Please design the rail that ties two legs together along the length of a TV stand, just below its floor panel. There are two in each stand, so 10,000 a year.

Datum is the middle of the rail's top edge, which touches the panel. The legs' inner faces are 970 mm apart. Each leg is 25 mm thick there and has two 6 mm dowel holes, 16 mm deep, on its centre line, 10 and 32 mm below the datum. Two 4 mm screws come down through the panel at x = ±186.5 and reach 25 mm below it.

The panel's underside is 101 mm above the floor, and a mop needs 50 mm. If a foot catches while the stand is dragged, it is pushed outward with 200 N at floor level. The leg is also screwed to the panel. The factory joins rail and legs for good; the rail's front is in view.

The rail's main task is to stop a leg from splaying, so what counts is the height of its end joint. There is room for 51 mm below the panel. I take 42 mm, which leaves 59 mm above the floor.

Each end has two 6 mm holes, 16 mm deep, for glued dowels. They are 22 mm apart, so they resist the leg's turning as a pair, and the lower one keeps 10 mm between its centre and the rail's lower edge. A permanent joint needs no cam, so the visible face stays plain.

Two pilots in the top edge, 2.8 mm across and 27 mm deep, take the panel's screws. The piece is a straight strip of 15 mm MDF, 970 mm long, sawn from sheet, bored in a jig and lacquered.

The model, in FreeCAD:

```python
"""Long apron."""

import FreeCAD as App
import Part
from FreeCAD import Vector

WIDTH = 1100
T = 15
BAY = 358  # open bay between the dividers
LEG_W = 50
LEG_INSET = 15
APRON_H = 42
LONG_APRON_DOWELS = (10, 32)  # below the apron's top edge
DOWEL_D = 6
RAIL_DOWEL = (DOWEL_D, 16)  # diameter, depth
SCREW_PILOT = (2.8, 27)
DIVIDER_X = (BAY + T) / 2
LEG_X = (WIDTH - LEG_W) / 2 - LEG_INSET
LONG_APRON_L = 2 * LEG_X - LEG_W


def hole(size, point, direction):
    diameter, depth = size
    return Part.makeCylinder(diameter / 2, depth, point, direction)


apron = Part.makeBox(
    LONG_APRON_L, T, APRON_H, Vector(-LONG_APRON_L / 2, -T / 2, -APRON_H)
)

holes = []
for z in LONG_APRON_DOWELS:
    holes.append(hole(RAIL_DOWEL, Vector(-LONG_APRON_L / 2, 0, -z), Vector(1, 0, 0)))
    holes.append(hole(RAIL_DOWEL, Vector(LONG_APRON_L / 2, 0, -z), Vector(-1, 0, 0)))
for x in (-DIVIDER_X, DIVIDER_X):
    holes.append(hole(SCREW_PILOT, Vector(x, 0, 0), Vector(0, 0, -1)))

result = apron.cut(holes)
Part.show(result)
```
